Grass enters a mower deck under its front wall, and stones must not come out the same way. Six guards in a row, 174 mm apart, bar the gap in front of a rubber flap. Design one of them.

Heights are from its row of fixing holes:
- Wall: upright, lower edge 25 mm below the holes. Two 6.6 mm holes per guard, 42 mm apart.
- Blades cut 75 mm below the holes; the guard must reach lower than that.
- A bumper tube runs in front of the wall, its underside 18 mm above the holes.
- Openings for the grass: 80 to 90 mm, within a guard and between neighbours.
- The machine can push against a stump with 2.7 kN. The guard may bend then, but the deck must not, and a new guard must go on in the field.

Wet grass, soil and stones wear it all day. 900 a year.

A guard that is allowed to bend should be cheap and separate, so each is one piece of 3 mm S235, laser-cut, folded and then zinc-plated, which also covers the cut edges.

A back plate, 88 × 34 mm, carries two 6.6 mm holes and stays 2 mm under the bumper. Each end folds forward into a tine that stands edge-on to the travel, so it is stiff against grass and hides little of the opening. The openings are 82 mm inside a guard and 86 mm between two.

The tines reach 79 mm below the holes, 4 mm below the cut. They start 9 mm in front of the wall and are 15 mm deep at the root and 11 at the tip. A tine yields at about 440 N on its tip (235 MPa × 114 mm³ / 61 mm), long before the full push reaches the deck.

The part in CadQuery (millimetres):

```python
"""Guard comb. Lies with its back on z = 0 and its screws on y = 0."""

import cadquery as cq

T3 = 3.04
BEND_R = {T3: 3.5}
CLEAR = {6: 6.6}
SIDES = (-1, 1)
COMB_W = 88
COMB_Z = (157, 191)
COMB_SCREW_Z = 175
COMB_SCREWS = 42
TINE = 24
TINE_Z = 96

w, (low, top), tip = COMB_W / 2, (z - COMB_SCREW_Z for z in COMB_Z), TINE_Z - COMB_SCREW_Z

# Side view of a tine, run past the back: corners (y, z, radius)
tine = [(top, -1, 0), (low, -1, 0), (low, 9, 0), (tip, 9, 4), (tip, TINE - 4, 4), (low - 10, TINE, 10), (top, TINE, 6)]
profile = cq.Sketch().polygon([c[:2] for c in tine + tine[:1]])
for y, z, radius in tine:
    if radius:
        profile = profile.vertices(cq.selectors.NearestToPointSelector((y, z, 0))).fillet(radius).reset()
side = cq.Workplane("YZ").placeSketch(profile).extrude(w + 1, both=True)

# Bent channel, longer and higher than the side view that trims it
inside = (
    cq.Workplane("XY", origin=(0, (tip + top) / 2, T3))
    .box(COMB_W - 2 * T3, top - tip + 4, TINE, centered=(True, True, False))
    .edges("|Y and <Z")
    .fillet(BEND_R[T3])
)
channel = (
    cq.Workplane("XY", origin=(0, (tip + top) / 2, 0))
    .box(COMB_W, top - tip + 2, TINE + 1, centered=(True, True, False))
    .edges("|Y and <Z")
    .fillet(BEND_R[T3] + T3)
    .cut(inside)
)

screws = (
    cq.Workplane("XY")
    .pushPoints([(s * COMB_SCREWS / 2, 0) for s in SIDES])
    .circle(CLEAR[6] / 2)
    .extrude(T3)
)
comb = channel.intersect(side).cut(screws)

result = comb
```
